Design the rib that repeats along the flexible spine of a small tracked robot; 80 are needed a year. Measure from its centre, x along the body, y across, z up. Ribs stand at 25 mm pitch and swing 9 degrees against each other on flexures 10 mm high, whose T heads (17 mm wide, from x = 4.5 to 8.5 mm) must be held at both ends against 32 N of pull, with the 9 mm stem free to bend. At y = ±60 mm a track support enters with a tongue 10 mm wide and 5 mm deep, held by an M3 screw along y into a steel nut 9.6 x 6 x 3 mm, which stands with its 9.6 mm upright. The support's jaws cover the rib above and below, in to y = ±47.5 mm. A 1 mm steering rope runs along x at y = ±44 mm, and two M3 bolts for equipment stand at y = ±7.5 mm. Four 2.2 mm leads must pass through vertically near y = 17 mm. The rib ends strike stones and must spring back. The shop's printers can't run elastomers.

A rib that takes knocks and springs back calls for an elastomer, and since it can't be printed here, I rout it from 10 mm TPU sheet. The cutter leaves round inside corners, 1.3 mm in most places. The holes for the ropes and the support screws lie in the sheet's plane and are drilled in a jig.

The flanks slope 4 degrees, from 22.7 mm wide at the hub to 15 mm at the tips, so neighbours have 10 mm between their tips and clear each other at 9 degrees. T pockets hold the flexures by form against pull, push and bending. Their lips are 3.5 mm wide, less the 1.3 mm round at the mouth, and bear on 2 x 2.2 x 10 = 44 mm², so 32 N makes about 0.7 MPa. The pockets are open above and below, so polyurethane adhesive keeps the heads level, or plates bolted over the hub where the spine is to come apart. The mouth is 10 mm wide, which leaves the 9 mm stem free.

Outside the hub the rib is a lattice of 4 mm arms with a diagonal brace. Four windows round the hub let the leads through. At each tip a fork takes the support's tongue, and a 3 mm crossbar and two lugs hold the nut along y. Its slot is open above and below, where the support's jaws keep it in. The rope holes are 5 mm, wide enough for the rope to run freely through a bent spine.

CAD program (build123d, mm):

```python
"""Backbone section."""

import math
from build123d import *

PITCH = 25
HALF_WIDTH = 60
SPINE_T = 10
TIP_W = 15
FLANK = 4  # degrees; two flanks make the 8 degree gap
ARM_W = 4
FORK_W = 10
FORK_DEPTH = 5
CROSSBAR = 3
BRACE_APEX, BRACE_FOOT = 36, 21.5
SPOKE_W, SPOKE_TOP = 2.4, 28.5
EYE_KNEE, EYE_FOOT, EYE_R = 15.5, 11.5, 2.5  # the eyes end outside the necks' pockets
CORNER_R = 1.3  # the lattice is routed from sheet, since the printer takes no TPU, so its inside corners are round
NECK_W = 10
MOUNT_Y, MOUNT_D = 7.5, 3.2
ROPE_Y = 44
ROPE_HOLE_D = 5
STEM_W, STEM_L, KEY_W, KEY_T = 9, 8, 17, 4
PLATE_NUT_T = 3
LUG_T = 1.5
LUG_GAP = 4.4
M3_CLEAR = 3.4
TOP = SPINE_T / 2


def flank(y):
    """Half the length of a section at y from the centre line."""
    return TIP_W / 2 + (HALF_WIDTH - max(abs(y), NECK_W / 2)) * math.tan(math.radians(FLANK))


def both_sides(points):
    """An outline from its half at +x."""
    return [*points, *((-x, y) for x, y in reversed(points) if x)]


def along(point, way, x_dir=None):
    """A place whose z points this way."""
    return Plane(point, x_dir=x_dir, z_dir=way).location


def polygon(points, mode=Mode.ADD):
    """A sketch from corners in either order."""
    area = sum(a[0] * b[1] - a[1] * b[0] for a, b in zip(points, [*points[1:], points[0]]))
    return Polygon(*(points if area > 0 else points[::-1]), align=None, mode=mode)


UP = (Align.CENTER, Align.CENTER, Align.MIN)
DOWN = (Align.CENTER, Align.CENTER, Align.MAX)
CUT = Mode.SUBTRACT


def mount_holes(z, depth, d=M3_CLEAR):
    """The two holes for the equipment's bolts."""
    with Locations((0, MOUNT_Y, z), (0, -MOUNT_Y, z)):
        Cylinder(d / 2, depth, align=UP, mode=CUT)


def inside(y):
    """The inner edge of a rib's arm."""
    return TIP_W / 2 - ARM_W + (HALF_WIDTH - y) * math.tan(math.radians(FLANK))


def round_corners(sketch, corners, r=CORNER_R):
    """Rounds these corners of the sketch that is being built, and their mirror images in x and y."""
    fillet(sketch.vertices().filter_by(lambda v: any(math.dist((abs(v.X), abs(v.Y)), (abs(x), abs(y))) < 0.01 for x, y in corners)), r)


def eyes():
    """The four small windows round a section's hub."""
    corners = [(SPOKE_W / 2, EYE_FOOT), (inside(EYE_FOOT), EYE_FOOT), (inside(EYE_KNEE), EYE_KNEE), (SPOKE_W / 2, SPOKE_TOP)]
    with BuildSketch(mode=Mode.PRIVATE) as windows:
        polygon(corners)
        round_corners(windows, corners[:2], EYE_R)
        round_corners(windows, corners[2:])
        mirror(about=Plane.YZ)
        mirror(about=Plane.XZ)
    return windows.sketch


def neck_plan(stem=STEM_W):
    """A stem with a T head at each end, about its middle. With a wider stem it is the pockets that take it."""
    with BuildSketch(mode=Mode.PRIVATE) as plan:
        Rectangle(STEM_L, stem)
        with GridLocations(STEM_L + KEY_T, 0, 2, 1):
            Rectangle(KEY_T, KEY_W)
        fillet(plan.vertices(), CORNER_R)
    return plan.sketch


def section_plan():
    fork, bar = HALF_WIDTH - FORK_DEPTH, HALF_WIDTH - FORK_DEPTH - CROSSBAR
    nut, lug = bar - PLATE_NUT_T, bar - PLATE_NUT_T - LUG_T
    corners = [(inside(y), y) for y in (BRACE_FOOT, lug, nut, bar)]
    with BuildSketch(mode=Mode.PRIVATE) as plan:
        polygon(both_sides([(flank(0), 0), (flank(0), NECK_W / 2), (TIP_W / 2, HALF_WIDTH), (FORK_W / 2, HALF_WIDTH), (FORK_W / 2, fork)]))
        polygon(both_sides([(0.3, BRACE_APEX), *corners[:2], (LUG_GAP / 2, lug), (LUG_GAP / 2, nut), *corners[2:]]), CUT)
        round_corners(plan, [*corners, (FORK_W / 2, fork)])
        mirror(about=Plane.XZ)
        add(eyes(), mode=CUT)
        with GridLocations(PITCH, 0, 2, 1):
            add(neck_plan(NECK_W), mode=CUT)
        round_corners(plan, [(flank(0), NECK_W / 2)])
    return plan.sketch


with BuildPart() as section:
    extrude(section_plan(), TOP, both=True)
    mount_holes(-TOP, SPINE_T, MOUNT_D)
    for s in (1, -1):
        with Locations(along((0, s * ROPE_Y, 0), (1, 0, 0))):
            Cylinder(ROPE_HOLE_D / 2, PITCH, mode=CUT)
        with Locations(along((0, s * HALF_WIDTH, 0), (0, s, 0))):
            Cylinder(MOUNT_D / 2, FORK_DEPTH + CROSSBAR + 1, align=DOWN, mode=CUT)

result = section.part
```
